Above five plug-in units in a rack shelf goes a plate that guides their tops and lets their warm air through. The datum is midway across the shelf, level with its underside and with the front face of its cover. The units' tops lie at 110 mm; they are 86 mm wide and 88 mm apart, the middle one central. Three-tenoned walls of 1.2 mm stand between them, with 15 mm tenons at 45, 135 and 225 mm back.

The side walls' inner faces are 220 mm out. The rear wall's inner face is 294.5 mm back, with M3 screws at 101 mm height, 195 and 72 mm right and 62 mm left. Before it, 280 to 282 mm back and up to 103 mm high, stands the units' backplane, which carries 230 V and is to be shut in from above. On all units but the leftmost, a 1.5 mm fork, 41.25 mm left of the unit's centre, levers against this plate with up to 69 N. With the unit home, the fork's gap runs from 13.2 to 19.3 mm back and its rear prong on to 26 mm. Those four each blow 13.4 l/s upwards. Quantity: 2,000 a year.

The underside lies at 110.6 mm, giving the units 0.6 mm of headroom. Each bay's mouth has a 45-degree lip rising 5.5 mm, so a unit held a little high still finds its way in.

Behind the front edge, at 15 mm, a slot of 12 x 5 mm leaves a bar 4 mm wide for each fork. Over the slot's 5 mm span, 69 N, aimed 30 degrees downwards, bends it to about 70 MPa, so the 1.2 mm sheet needs no added piece.

Each bay has four openings of 50 x 68 mm, 13,600 mm2, so the air passes at only 1 m/s. The last ones end 259 mm back; from there the sheet runs closed to the rear wall, 7.6 mm above the backplane, and the 3.5 mm left open at each side admits no finger. Slots take the walls' tenons. Side flanges turn up for welding to the shelf's sides, and the rear edge turns down, with three tabs that hold pressed nuts for the rear wall's screws. At 2,000 a year the blank is turret punched from DC01, bent and nickel plated.

The model, in FreeCAD:

```python
"""Roof. The top guide of the five bays, flared at each mouth. Its rear end shuts in the backplane and takes the rear panel's screws."""

import FreeCAD as App
import Part
from FreeCAD import Vector

WIDTH = 443
DEPTH = 296
T_SHELL = 1.5
T = 1.2
T_DOOR = 1.5
SIDE = WIDTH / 2
INSIDE = SIDE - T_SHELL
WALL_X = DEPTH - T_SHELL  # the rear panel's inner face
PANEL_SCREWS = [(y, 101) for y in (-195, -72, 62)]
BAY_PITCH, RECTIFIERS = 88, 4
BAYS = [(k - 2) * BAY_PITCH for k in range(RECTIFIERS)]
PARTITIONS = [y + BAY_PITCH / 2 for y in BAYS]
CONTROLLER_Y = 2 * BAY_PITCH
DUCT_PITCH = 56
DUCTS = 4
ROOF_Z, ROOF_FRONT, FLARE, OUTLET, OUTLET_X = 110.6, 15, 5.5, (50, 68), 150  # underside, front edge, lead-in and air openings
TENONS_X = (45, 135, 225)
TENON = 15
DOOR_HALF = 42
CAM_Y = DOOR_HALF - T_DOOR / 2
CAM_BAR = 4
CAM_SLOT = (12, 5)
CLINCH = {3: 4.2, 4: 5.4, 5: 6.4}  # holes for clinch nuts


def strip(axis, corners, lo, hi, t=T):
    """Bent sheet along x or y: one face runs through the corners, and the metal lies on its left."""

    def place(p, along):
        return Vector(along, p.x, p.y) if axis == "x" else Vector(p.x, along, p.y)

    points = [Vector(x, y, 0) for x, y in corners]
    lefts = [Vector(a.y - b.y, b.x - a.x, 0).normalize() for a, b in zip(points, points[1:])]
    miters = [(a + b) * (1 / (1 + a.dot(b))) for a, b in zip(lefts, lefts[1:])]
    others = [p + s * t for p, s in zip(points, (lefts[0], *miters, lefts[-1]))]
    outline = [place(p, lo) for p in points + others[::-1]]
    section = Part.Face(Part.makePolygon(outline + outline[:1]))
    sheet = section.extrude(place(Vector(0, 0, 0), hi - lo))
    for p, q, a, b in zip(points[1:], others[1:], lefts, lefts[1:]):
        for corner, radius in zip((p, q) if a.cross(b).z > 0 else (q, p), (2 * t, t)):
            middle = place(corner, (lo + hi) / 2)
            edge = min(sheet.Edges, key=lambda e: e.CenterOfMass.distanceToPoint(middle))
            sheet = sheet.makeFillet(radius, [edge])
    return sheet


def openings(places, length, width):
    """Rectangular cutters through the roof sheet, at places (x, y)."""
    return [Part.makeBox(length, width, T, Vector(x - length / 2, y - width / 2, ROOF_Z)) for x, y in places]


top, half, bays = ROOF_Z + T, INSIDE - 3.5, (*BAYS, CONTROLLER_Y)

roof = strip("y", [(WALL_X, top - 9), (WALL_X, top), (ROOF_FRONT, top)], -half, half)
roof = roof.fuse(strip("x", [(-INSIDE, top + 8), (-INSIDE, ROOF_Z), (INSIDE, ROOF_Z), (INSIDE, top + 8)], 40, 150))
for y in bays:
    flare = [(ROOF_FRONT + 5, top), (ROOF_FRONT - 1, top), (ROOF_FRONT - 1 - FLARE, top + FLARE)]
    roof = roof.fuse(strip("y", flare, y - OUTLET[1] / 2, y + OUTLET[1] / 2))

rear = WALL_X - T
for y, z in PANEL_SCREWS:
    roof = roof.fuse(Part.makeBox(T, 16, top - 9 - (z - 6), Vector(rear, y - 8, z - 6)))
for y, z in PANEL_SCREWS:
    roof = roof.cut(Part.makeCylinder(CLINCH[3] / 2, T, Vector(rear, y, z), Vector(1, 0, 0)))

# air openings, and slots for the dividers' tenons
ducts_x = [OUTLET_X + (k - (DUCTS - 1) / 2) * DUCT_PITCH for k in range(DUCTS)]
roof = roof.cut(
    openings([(x, y) for x in ducts_x for y in bays], *OUTLET)
    + openings([(x, y) for x in TENONS_X for y in PARTITIONS], TENON + 0.3, T + 0.2)
    + openings([(ROOF_FRONT + CAM_BAR + CAM_SLOT[0] / 2, y + CAM_Y) for y in BAYS], *CAM_SLOT)
)

result = roof.removeSplitter()
Part.show(result)
```
